One part at the foot of a vacuum pump's hollow spindle has to clamp the lower bearing and lift oil to the upper one. The spindle turns at 24,000 rpm, anticlockwise seen from above. Oil should rise from about a quarter of that speed.

Depths are below the bearing's lower face. Its inner ring is 20.4 mm outside; don't touch the outer ring. The shaft's foot has an M12 x 1 left-hand thread from 1.5 to 15 mm, and an 8 mm bore up its middle. Oil leaves that bore by jets 190.5 mm above the face.

A still feed cup surrounds the part: bore 24 mm, floor at 40 mm. A nozzle, 4 mm outside, rises to 34 mm, and oil wells over it about 0.5 mm thick. It may be 0.2 mm off centre.

The mineral oil reaches 100 °C. We need 300 a year.

The part is a long nut with a bore that carries on the shaft's. Oil on a spinning wall climbs if something stops it falling out below, so the nut ends 37 mm down in an inward lip, 1.5 mm thick and 4.7 mm in bore. The lip runs 0.35 mm from the nozzle and skims off the film that wells over it.

The oil's surface starts at 2.35 mm radius and may reach 4 mm at the jets, 226 mm above the lip. With 650² x (0.004² − 0.00235²) / (2 x 9.81) = 0.226 m, that takes 650 rad/s, or 6,200 rpm.

The top is 19 mm across, so it bears on the inner ring only. Oil drags on the nut against its rotation, and the left-hand thread makes that drag tighten it. Two flats, 17 mm apart, take a spanner. The nut is turned from 303 stainless, which threads cleanly and does not rust.

The part in OpenSCAD (millimetres):

```openscad
// Pickup nut. It clamps the lower inner ring; the lip at its foot keeps the spinning oil film from falling out.
// z = 0 is the lip's foot, 37 mm below the bearing's lower face, and z points up

$fn = 96;
eps = 0.01;

FINE_PITCH = 1;
SHAFT_THREAD = 12;
OIL_BORE = 8;
PICKUP_D = 12;
PICKUP_NUT_D = 19;
PICKUP_L = 37;
PICKUP_LIP = 4.7;
PICKUP_LIP_T = 1.5;
PICKUP_AF = 17;
PICKUP_FLATS = 29;
PICKUP_TAP = [SHAFT_THREAD, 16.5];  // diameter, depth


// A solid of revolution, from [diameter, height] corners.
module turned(corners) {
    rotate_extrude()
        polygon([for (c = corners) [c[0] / 2, c[1]]]);
}

// A blind thread going down from z = 0, with the tap drill's hole under it.
module tapped(tap, pitch) {
    core = tap[0] - pitch;
    depth = tap[1] + 1.6 * pitch;
    translate([0, 0, -tap[1]])
        cylinder(d = tap[0], h = tap[1] + eps);
    translate([0, 0, -depth])
        cylinder(d = core, h = depth + eps);
}


difference() {
    turned([
        [PICKUP_LIP, 0], [PICKUP_D, 0], [PICKUP_D, 13], [PICKUP_NUT_D, 16], [PICKUP_NUT_D, PICKUP_L],
        [OIL_BORE, PICKUP_L], [OIL_BORE, PICKUP_LIP_T], [PICKUP_LIP, PICKUP_LIP_T]
    ]);

    translate([0, 0, PICKUP_L])
        tapped(PICKUP_TAP, FINE_PITCH);

    for (a = [0, 180])
        rotate([0, 0, a])
            translate([PICKUP_AF / 2, -PICKUP_NUT_D / 2, 0])
                cube([4, PICKUP_NUT_D, PICKUP_FLATS]);
}
```
